Design the top plate of a flameproof transformer shell that must pass a 10 bar water test and shed heat to mine air at up to 40 °C. From the middle of the shell, the side walls end in flat strips whose top faces lie 407 mm up and reach from 375 to 495 mm out on each side; the end flanges stand 1,045 mm away lengthwise, each with an arched band between radii of 484 and 564 mm about an axis 104 mm up; and a square hatch neck, 250 mm outside, is centred 800 mm toward one end. The core's top, 70 mm wide, lies 580 mm up and has to roll in underneath, with ribs 16 mm deep between it and the plate; the yearly need is 200.

At 10 bar the shape matters more than the thickness. With its edges held, an arch of 8 mm S355 plate, 500 mm in inside radius, carries the pressure as plain tension: 1 MPa x 504 / 8 = 63 MPa. A flat 8 mm plate across the same 795 mm would bend at about 7,400 MPa (6 x 795² / 8 / 8²).

The 63 MPa isn't the whole stress, though. The walls push each strip outward with 407 N per millimetre of length (1 MPa x 407 mm), and the arch pulls it back with only 303 (500 x cos 52.7°). The other 104 N/mm, 217 kN over the shell's length, has to reach the end flanges through strips and plate, and bends the plate on its way. Before the plate is made, that bending must be worked out for the whole shell, and must stay under the 355 MPa yield of S355 together with the tension.

The plate is cut flat, with its hatch opening, and then rolled to one radius.

- **Position of the arc:** its axis lies 104 mm above the shell's middle, which puts the inside of the crown at 604 mm. That is 24 mm over the core, enough for the 16 mm ribs.
- **Long edges:** they are cut radially, 52.7° from the crown. The inner corner meets the strip, and the edge rises from it at 37°, which leaves an open groove for the weld.
- **Hatch opening:** 250 x 250 mm in plan at the inner face, to fit round the neck. It ends 120 mm short of the end flange, so a full band of arch remains there.

The part in build123d (millimetres):

```python
"""Roof. The origin lies on the arc's axis, 104 mm above the middle of the shell."""

from math import acos, asin, cos, degrees, radians, sin
from build123d import *

SHELL_HALF = 1045
ARC_OFFSET = 104  # centres of the roof and floor arcs, from the middle
ARCH_R, ARCH_T = 508, 8
WALL_H = 784
STRIP_T = 15
SHOULDER = WALL_H / 2 + STRIP_T
HATCH_X = 800
NECK_W = 250


def polar(r, angle):
    return r * cos(radians(angle)), r * sin(radians(angle))


def arch_section(half_angle):
    with BuildSketch(Plane.YZ) as section:
        Circle(ARCH_R)
        Circle(ARCH_R - ARCH_T, mode=Mode.SUBTRACT)
        Polygon((0, 0), polar(3 * ARCH_R, 90 - half_angle), polar(3 * ARCH_R, 90 + half_angle), align=None, mode=Mode.INTERSECT)
    return section.sketch


ARCH_IN = ARCH_R - ARCH_T
ARCH_ANGLE = degrees(acos((SHOULDER - ARC_OFFSET) / ARCH_IN))
NECK_ANGLE = degrees(asin(NECK_W / 2 / ARCH_IN))

with BuildPart() as part:
    extrude(arch_section(ARCH_ANGLE), SHELL_HALF, both=True)
    opening = Pos(HATCH_X, 0, 0) * arch_section(NECK_ANGLE)
    extrude(opening, NECK_W / 2, both=True, mode=Mode.SUBTRACT)

result = part.part
```
